A control cabinet of 1.5 mm sheet has a loose roof that is screwed down from above, and the sheet is too thin to hold the threads. This part gives the screws their hold along one side wall; two are fitted in each cabinet, 80 a year. The M6 × 12 screws stand 10 mm in from the wall's inner face, 240 mm apart, the front one 29 mm behind the wall's front edge, and pass a 2 mm sealing washer and the 1.5 mm roof. The wall is 330 mm deep, and the roof weighs about 3 kg.

Washer and roof use up 3.5 mm of the screw, which leaves 8.5 mm. A bar 6 mm thick gives M6 one full diameter of thread, and the screw's tip shows below it.

A width of 20 mm puts the holes in the middle of the bar when it lies against the wall. At 280 mm long it reaches 20 mm past each hole and stays short of the cabinet's front and back.

Flat bar of 20 × 6 mm is stock, so the piece is sawn, drilled and tapped twice. Being S235, it is welded to the wall with its top level with the sheet's edge, where it also stiffens the rim, and is coated with the cabinet.

The part in OpenSCAD (millimetres):

```openscad
// Roof bar.

$fn = 96;

SKIN = 6;
ROOF_BAR_W = 20;
ROOF_BAR_HALF = 140;
ROOF_SCREWS = [-120, 120];
SCREW_D = 6;
eps = 0.01;

module block(x0, x1, y0, y1, z0, z1) {
    translate([x0, y0, z0])
        cube([x1 - x0, y1 - y0, z1 - z0]);
}

// Holes through a face that looks up.
module drill(points, diameter, depth) {
    for (p = points)
        translate([p[0], p[1], p[2] - depth - eps])
            cylinder(d = diameter, h = depth + 2 * eps);
}

module roof_bar() {
    difference() {
        block(-ROOF_BAR_W / 2, ROOF_BAR_W / 2, -ROOF_BAR_HALF, ROOF_BAR_HALF, -SKIN, 0);
        drill([for (y = ROOF_SCREWS) [0, y, 0]], SCREW_D, SKIN);
    }
}

roof_bar();
```
